- Holds a small motor by its face in a plastic gear case, so that motor and worm drop in from above as one unit.
- Datum: the motor's axis, with "up" toward the case's lid.
- Motor: face boss 10 mm across and 2.5 mm high; two M2.5 threads 16 mm apart, level with the axis.
- Case: a slot 27.9 mm wide and 1.4 mm thick at its mouth, 27.6 and 1.07 mm at its floor, which lies 11 mm below the axis. The lid closes it 5.2 mm above the axis.
- It takes the motor's torque, 18 mN m at peak, both ways, and about 5 N of side force from the worm. A bearing elsewhere takes the worm's thrust.
- Damp air and grease.
- Two in each robot, 100,000 a year.

The load is tiny: 18 mN m over a 27 mm width is under 1 N at each edge, and the worm adds about 5 N sideways. What matters is a flat, thin part that fits the slot, and at 100,000 a year that is a stamping. Galvanised strip of 0.91 mm enters the slot's 1.07 mm floor with little play and needs no plating.

The blank is 27.4 mm wide and runs from 11 mm below the axis to 5.2 mm above, so floor and lid trap it.

A closed hole for the motor's boss would leave 0.15 mm of steel under the lid, which can't be pierced. The hole is therefore a slot, 10.1 mm wide and open at the top, with a round end that centres the boss. Two 2.7 mm holes take the screws and keep 1.6 mm of steel beside the slot. Below the boss 6 mm remains, which ties the two sides together.

The part in CadQuery (millimetres):

```python
"""Motor plate."""

import cadquery as cq

SMALL_CLEAR_D = 2.7
MOTOR_BOSS_D = 10
MOTOR_HOLES = 16
PLATE_W, PLATE_UP, PLATE_DOWN, PLATE_T = 27.4, 5.2, 11, 0.91  # up and down from the motor's axis


def make_motor_plate():
    """The motor's boss lies in a slot that opens toward the lid, which is -y here."""
    slot_d = MOTOR_BOSS_D + 0.1
    return (
        cq.Workplane("XY")
        .center(0, (PLATE_DOWN - PLATE_UP) / 2)
        .box(PLATE_W, PLATE_UP + PLATE_DOWN, PLATE_T, centered=(True, True, False))
        .edges("|Z")
        .fillet(0.8)
        .faces(">Z")
        .workplane(origin=(0, -PLATE_UP, 0))
        .slot2D(2 * PLATE_UP + slot_d, slot_d, 90)
        .cutThruAll()
        .faces(">Z")
        .workplane(origin=(0, 0, 0))
        .rarray(MOTOR_HOLES, 1, 2, 1)
        .hole(SMALL_CLEAR_D)
    )


result = make_motor_plate()
```
